Wide tiles overhang the narrow base of our cutter by about 200 mm a side. I want an arm on each side that swings out under the tile and folds back along the base for carrying.

Heights are from the floor. The tile's underside is at 44 mm. The arm turns about an upright axis close to the base's side, which is a 2 mm steel flange, 102 mm from the cut. A clamp between 7 and 19 mm will hold whatever section you choose against the flange. Below it, centred at 6 mm, the flange has a slot 9 mm long and 2 mm high that you can use to stop the arm lifting out. The outer end stands on the floor in a rubber cap with a 2 mm sole.

Tiles are up to 600 mm wide, centred on the cut. Allow 50 N anywhere along the arm. Folded, there are 390 mm of base to lie against. 40,000 a year, used in the wet.

One bent wire is pivot, arm and leg together, so nothing has to be joined. It is made in a single pass on the wire bender and zinc-plated.

The wire is 7 mm S235. With 50 N at the middle of the 210 mm span it sees 50 x 210 / 4 / 33.7 = 78 MPa and sags about 0.4 mm. The reach of 210 mm puts the outer leg 315 mm from the cut, beyond the edge of a 600 mm tile at 300 mm. The top of the wire is at 44 mm, level with the tile's underside. Both bends have the same 9 mm radius, so one tool makes them.

The bender also upsets the lower end of the pivot leg into a head 9 mm across and 1.6 mm thick. It stands 1 mm proud of the wire all round. With the wire against the flange, the head's rim reaches into the slot, where it can turn but not lift.

The model, in CadQuery:

```python
"""Support."""

import cadquery as cq

BASE_H = 25
SOLE = 2
DECK = SOLE + BASE_H
RIDGE_H = 17
BED = DECK + RIDGE_H  # the tile lies here
WIRE_D = 7
WIRE_BEND_R = 9
SUPPORT_REACH = 210
WIRE_HEAD_D = 9
WIRE_HEAD_H = 1.6
HEAD_SLOT_W = 2
SUPPORT_Z = BED - WIRE_D / 2  # the wire's top is level with the tile's underside
SADDLE_W = 12
SADDLE_Z = 13
HEAD_SLOT_Z = SADDLE_Z - (SADDLE_W + HEAD_SLOT_W) / 2
WIRE_END = HEAD_SLOT_Z - WIRE_HEAD_H / 2
TIP_FLOOR = 2

path = (
    cq.Workplane("XZ")
    .moveTo(0, WIRE_END)
    .lineTo(0, SUPPORT_Z - WIRE_BEND_R)
    .tangentArcPoint((WIRE_BEND_R, SUPPORT_Z), relative=False)
    .lineTo(SUPPORT_REACH - WIRE_BEND_R, SUPPORT_Z)
    .tangentArcPoint((SUPPORT_REACH, SUPPORT_Z - WIRE_BEND_R), relative=False)
    .lineTo(SUPPORT_REACH, TIP_FLOOR)
)
head = cq.Workplane("XY", origin=(0, 0, WIRE_END)).circle(WIRE_HEAD_D / 2).extrude(WIRE_HEAD_H)
support = (
    cq.Workplane("XY", origin=(0, 0, WIRE_END))
    .circle(WIRE_D / 2)
    .sweep(path)
    .union(head)
)

result = support
```
